- A small support on an upright frame wall. Four carry a battery tray, and two hold the strap over the battery.
- The wall is 3 mm stainless sheet. The screw's axis stands 10.5 mm from its face.
- Tray or strap lies flat on top and is held by an M5 x 10 screw from above, through 3 or 4 mm of sheet. Nobody can reach underneath.
- The tray is lowered past the upper pair through notches 70 wide and 21 deep from the wall.
- Battery and tray weigh about 11 kg; allow 80 N on each support for jolts.
- Dry inside the vehicle, with some damp from floor cleaning.
- 300 a year.

Nobody can hold a nut below, so the thread must be in the ledge itself. I laser-cut it from 6 mm 304, which gives M5 seven turns and welds to the wall without a change of metal. The load hardly matters: 80 N at 10.5 mm is less than 1 N m.

Welding is what could spoil it. A bead right behind the screw would pull the thread out of shape, and tapping inside a welded frame is awkward. So the thread is cut first, while the piece lies flat on the drill press. A relief 32 long and 2 deep in the wall edge then leaves only two feet to weld, each 16 long and starting 16 to the side of the thread.

At 64 x 18 the ledge passes the tray's notch with 3 mm at each side and at the front. The two free corners are rounded to 3.

The model, in CadQuery:

```python
"""Battery ledge. Origin under its thread. Only the two feet of the +y edge are welded to the bulkhead, 16 from the thread, which is tapped beforehand."""

import cadquery as cq

SHEET = 3  # thickness of the wall
BULKHEAD_Y = 118
BAY = BULKHEAD_Y - SHEET
LEDGE = (64, 18, 6)
LEDGE_RELIEF = (32, 2)
LEDGE_SCREW_Y = 104.5

ledge = (
    cq.Workplane("XY")
    .box(*LEDGE, centered=(True, False, False))
    .translate((0, BAY - LEDGE_SCREW_Y - LEDGE[1], 0))
    .edges("|Z")
    .edges("<Y")
    .fillet(3)
)

relief = (
    cq.Workplane("XY", origin=(0, BAY - LEDGE_SCREW_Y, 0))
    .slot2D(LEDGE_RELIEF[0], 2 * LEDGE_RELIEF[1])
    .extrude(LEDGE[2])
)

result = (
    ledge.cut(relief)
    .faces(">Z")
    .workplane(origin=(0, 0, 0))
    .hole(5)
)
```
